An outrunner motor on a cargo drone needs its fixed core: the piece that holds windings and bearings and stands on the arm. Heights are from the mounting face.

- Mounting plate: 90 x 76, with four M6 screws on 56 x 40, entering 12 deep, and a 44 mm hole in the centre.
- Two 6004 bearings (20 x 42 x 12) at 14 to 26 and 44 to 56. A spring between them loads the outer rings apart.
- Shaft nut, 32 across, from 8 to 14; a socket spanner must reach it through the plate.
- Stator: bore 56.06, from 18 to 54, with a 4 mm key at radius 33. Its coils hang down to 13, outside radius 43.
- The rotor's ring, 125 inside, turns from 7 upward; its cap turns over the post, from 62 upward.
- 575 N of thrust either way, and 40 N m at peak.
- The windings need cooling air and three leads from below.
- 480 a year.

Bearings and stator must share one axis, or the air gap wanders. That makes this a turned part: post and bearing seats are cut in one chucking, from 6061-T6.

The post is 56 across, with 7 mm of wall round the 42.02 seat. The lower bearing stands on a shoulder at 14 with a 38 mm opening. Above the upper one, a groove of 44.5 takes a circlip. So thrust is held both ways. Below, the base is opened to 44 for 11 mm, to let the spanner in.

An 80 mm boss rises to 18. It carries the stator and gives the M6 threads their depth. At a radius of 34 mm, 40 N m puts only 290 N on each screw. A reamed hole at 33 holds the stator's key.

The foot is a disc 122 across and 4 thick, which stays clear of the rotor's ring. Eight curved slots in it let in air and the leads. The four on the mounting plate's centre lines are open, and the leads take one of these; the plate covers about half of each of the other four.

The part in FreeCAD (millimetres):

```python
"""Motor base."""

import math

import FreeCAD as App
import Part
from FreeCAD import Vector

LEAD_IN = 0.5
DOWEL_D, DOWEL_PRESS = 4, 0.02  # ISO 2338 m6, pressed into a reamed hole
DOWEL_HOLE = DOWEL_D - DOWEL_PRESS
BASE_D, BASE_T, BASE_BOSS, BASE_POST, BASE_H, BASE_BORE, BASE_SCREWS = 122, 4, 80, 56, 61, 38, (56, 40)
BASE_VENT = (51, 11, 22)  # radius, width and arc of the eight slots
BEARING_D = 42
BEARING_W = 12
BEARING_Z = (14, 44)
BEARING_SEAT = BEARING_D + 0.02  # H7; the outer rings are bonded in while the wave washer preloads them
CLIP_GROOVE = 44.5
CLIP_SLOT = 1.85
STATOR_Z = 18
STATOR_KEY = 33
NUT_ROOM = (44, 11)


def grid(dx, dy, x=0, y=0):
    return [(x + i * dx / 2, y + j * dy / 2) for i in (-1, 1) for j in (-1, 1)]


def turned(outline):
    """A piece turned about z from its (radius, z) outline."""
    points = [Vector(r, 0, z) for r, z in outline]
    profile = Part.Face(Part.makePolygon(points + points[:1]))
    return profile.revolve(Vector(0, 0, 0), Vector(0, 0, 1), 360)


def holes(height, *groups):
    """The round holes of a flat piece, from (spots, diameter) pairs."""
    return [Part.makeCylinder(d / 2, height, Vector(x, y, 0)) for spots, d in groups for x, y in spots]


CLIP_Z = BEARING_Z[1] + BEARING_W


def base_outline():
    seat, post, groove, room = BEARING_SEAT / 2, BASE_POST / 2, CLIP_GROOVE / 2, NUT_ROOM[0] / 2
    outside = [(room, 0), (BASE_D / 2, 0), (BASE_D / 2, BASE_T), (BASE_BOSS / 2, BASE_T), (BASE_BOSS / 2, STATOR_Z), (post, STATOR_Z),
               (post, BASE_H - 1), (post - 1, BASE_H)]
    return outside + [(seat + LEAD_IN, BASE_H), (seat, BASE_H - LEAD_IN), (seat, CLIP_Z + CLIP_SLOT), (groove, CLIP_Z + CLIP_SLOT), (groove, CLIP_Z),
                      (seat, CLIP_Z), (seat, BEARING_Z[0]), (BASE_BORE / 2, BEARING_Z[0]), (BASE_BORE / 2, NUT_ROOM[1]), (room, NUT_ROOM[1])]


def base_vents():
    radius, width, arc = BASE_VENT
    inner, outer = radius - width / 2, radius + width / 2
    a = math.radians(arc / 2)
    c, s = math.cos(a), math.sin(a)
    # the middles of the round ends
    tip_x, tip_y = radius * c - width / 2 * s, radius * s + width / 2 * c
    slot = Part.Wire([
        Part.Arc(Vector(outer * c, -outer * s, 0), Vector(outer, 0, 0), Vector(outer * c, outer * s, 0)).toShape(),
        Part.Arc(Vector(outer * c, outer * s, 0), Vector(tip_x, tip_y, 0), Vector(inner * c, inner * s, 0)).toShape(),
        Part.Arc(Vector(inner * c, inner * s, 0), Vector(inner, 0, 0), Vector(inner * c, -inner * s, 0)).toShape(),
        Part.Arc(Vector(inner * c, -inner * s, 0), Vector(tip_x, -tip_y, 0), Vector(outer * c, -outer * s, 0)).toShape(),
    ])
    vent = Part.Face(slot).extrude(Vector(0, 0, BASE_T))
    return [vent.rotated(Vector(0, 0, 0), Vector(0, 0, 1), 45 * k) for k in range(8)]


base = turned(base_outline())
base = base.cut(base_vents())
base = base.cut(holes(STATOR_Z, (grid(*BASE_SCREWS), 6), ([(STATOR_KEY, 0)], DOWEL_HOLE)))

result = base
Part.show(result)
```
